The backbone of a 32-inch display head backs the optical sheets and carries the electronics. Datum: the head's centre, y up, and depth forward from the rear frame's outer face. The bezel is 726 x 426 mm inside. Its 6 mm bosses end 3 mm deep and the rear frame begins at 2 mm; 2.9 mm screws enter them at y 208.5 (six, 140 mm apart), x ±358.5 (y 105, -28, -161) and y -208.5 (x ±116, ±232). These plastic mouldings grow by 75 x 10^-6 per kelvin and may warm by 30 K. The sheets' back is 5 mm deep. A chassis sits at depth 0 within x ±160, below y 120, on M4 screws at x ±110, y 111.5 and -117.5, and the head's 70 N hangs on it. A lower cover is held at depth 0 by M4 screws at x ±135, y -138. Two LED carriers lie along the lower edge, at 3 mm, with 3 mm jig holes at x ±31 and ±331, y -193.6. The LEDs' leads pass to the rear between them, through a grommet for a 12 mm hole at x 0, y -196. Six tails, 36 mm wide at 116 mm pitch, fold round at y -206.4. 60,000 a year.

One sheet has to lie at three depths, so I draw it: 1 mm DC01 steel, 724 x 424 mm, painted. The edge flange lies 2 mm in, where frame and bezel clamp it, and also gives the LED carriers a flat strip. A border rises to the rear face and carries the chassis. Round the chassis area, a field sinks 4 mm, so that its inner face meets the sheets at 5 mm. Slopes of 45 and 35 degrees and 1.5 mm bends keep the draw shallow enough for one stroke, and the steps stiffen a large thin panel. Holes are pierced afterwards. Those for the four lower side screws are 4.4 mm, with slots of that length along the lower edge, which gives 0.75 mm of float for the mouldings' growth. That would be too little at the top corners: the slots are 3.2 mm high and give only 0.15 mm vertically, so against steel, which grows by 12 x 10^-6 per kelvin, the outer top screws move 0.66 mm sideways and 0.79 - 0.15 = 0.64 mm up, 0.92 mm in all. The six top holes and the two side holes at y 105, whose screws move 0.81 mm, are therefore 4.8 mm, for 0.95 mm of float, and keep 1.1 mm of steel to the sheet's edge. Holes of 5.4 mm take M4 clinch nuts, 3 mm holes take jig pins that place the LED carriers, and six open notches, 42 mm wide, pass the tails.

CAD program (CadQuery, mm):

```python
"""Back pan. z points rearward from the brief's datum, so a depth of 3 mm is z = -3."""

from math import radians, tan
import cadquery as cq

CLEAR_3 = 3.2


def pair(x, y):
    return [(-x, y), (x, y)]


SCREW_X, SCREW_Y, TOP_PITCH, SIDE_PITCH, SIDE_FIRST = 358.5, 208.5, 140, 133, 105
FRAME_SCREWS = [(TOP_PITCH * (i - 2.5), SCREW_Y) for i in range(6)] + [p for i in range(3) for p in pair(SCREW_X, SIDE_FIRST - i * SIDE_PITCH)]
TAIL_PITCH = 116
TAIL_W = 36
TAIL_Y = -206.4
TAIL_XS = [TAIL_PITCH * (i - 2.5) for i in range(6)]
SILL_SCREWS = pair(TAIL_PITCH, -SCREW_Y) + pair(2 * TAIL_PITCH, -SCREW_Y)
FLOAT = 0.75  # at the lower side screws and along the lower edge, for the long mouldings' shrinkage and growth
TOP_FLOAT = 0.95  # at the top and upper side screws, since the mouldings grow upward from the lower slots
PAN_W, PAN_H, PAN_T, PAN_STEP, PAN_BEND = 724, 424, 1, 2, 1.5
BORDER_X, BORDER_TOP, BORDER_LOW = 352.8, 202.8, -152
FIELD_X, FIELD_TOP, FIELD_LOW, FIELD_DEPTH, FIELD_SLOPE, FIELD_R = 344.5, 195, -126, 4, 35, 8
LOWER_SCREWS = pair(135, -138)
BOX_X = 160
BOX_TOP = 120
CARRIER_X = 181
CARRIER_Y = -203.6
JIG_HOLES = pair(150, 10)
LEAD_HOLE = (0, -196)
LEAD_D = 12
SHIELD_TOP = 104
SHIELD_LOW = -110
SHIELD_SCREWS = pair(110, SHIELD_TOP + 7.5) + pair(110, SHIELD_LOW - 7.5)


def level(z):
    return cq.Workplane("XY", origin=(0, 0, z))


def block(w, h, r, z0, z1, draft=0, at=((0, 0),)):
    """Rectangular pads or pockets from z0, narrowing toward z1."""
    outline = cq.Sketch().push(at).rect(w, h).reset().vertices().fillet(r).reset()
    return level(z0).placeSketch(outline).extrude(z1 - z0, taper=draft)


def post(d, z0, z1, at):
    """Round bosses or holes from z0 to z1."""
    return level(z0).pushPoints(at).circle(d / 2).extrude(z1 - z0)


def flat_edges(part, z):
    return part.edges().filter(lambda e: abs(e.BoundingBox().zmin - z) + abs(e.BoundingBox().zmax - z) < 0.01)


def field(grow):
    """Outline of the field around the box, grown all round."""
    x, top, low = FIELD_X + grow, FIELD_TOP + grow, FIELD_LOW - grow
    box_x, box_top = BOX_X - grow, BOX_TOP - grow
    return (
        cq.Sketch()
        .polygon([(-x, low), (-box_x, low), (-box_x, box_top), (box_x, box_top), (box_x, low), (x, low), (x, top), (-x, top), (-x, low)])
        .vertices(">>Y[1]")
        .fillet(FIELD_R - grow)
        .reset()
        .vertices("<Y or >Y")
        .fillet(FIELD_R + grow)
        .reset()
    )


def pan_form(drop, margin=0):
    """All that lies in front of the pan's back (drop 0) or of its inside (drop PAN_T)."""
    step, slope = drop * tan(radians(22.5)), drop * tan(radians(FIELD_SLOPE / 2))
    form = block(PAN_W + 2 * margin, PAN_H + 2 * margin, 2, -30, -PAN_STEP - drop)
    form = form.union(
        block(2 * (BORDER_X - step), BORDER_TOP - BORDER_LOW - 2 * step, 5 - step, -PAN_STEP - drop, -drop, 45, [(0, (BORDER_TOP + BORDER_LOW) / 2)])
    )
    run = FIELD_DEPTH * tan(radians(90 - FIELD_SLOPE))
    floor = field(slope - run).moved(cq.Location(cq.Vector(0, 0, -FIELD_DEPTH)))
    form = form.cut(level(-drop).placeSketch(field(slope), floor).loft(ruled=True))
    form = flat_edges(form, -drop).fillet(PAN_BEND + PAN_T - drop)
    roots = flat_edges(form, -PAN_STEP - drop).filter(lambda e: abs(e.Center().x) < BORDER_X + 1 and abs(e.Center().y) < BORDER_TOP + 1)
    return form.newObject(roots.vals() + flat_edges(form, -FIELD_DEPTH - drop).vals()).fillet(PAN_BEND + drop)


pan = (
    pan_form(0)
    .cut(pan_form(PAN_T, 5))
    .cut(post(2.9 + 2 * TOP_FLOAT, -5, 1, FRAME_SCREWS[:8]))  # six along the top, two at the sides' upper ends
    .cut(post(2.9 + 2 * FLOAT, -5, 1, FRAME_SCREWS[8:]))
    .cut(block(2.9 + 2 * FLOAT, CLEAR_3, 1.5, -5, 1, at=SILL_SCREWS))
    .cut(post(3, -5, 1, [p for x, y in JIG_HOLES for p in pair(CARRIER_X + x, CARRIER_Y + y)]))  # jig pins place the LED carriers
    .cut(post(5.4, -5, 1, SHIELD_SCREWS + LOWER_SCREWS))  # for M4 clinch nuts
    .cut(post(LEAD_D, -5, 1, [LEAD_HOLE]))
    .cut(block(TAIL_W + 6, 20, 1.5, -5, 1, at=[(x, TAIL_Y - 9.3) for x in TAIL_XS]))  # open notches for the tails
)

result = pan
```
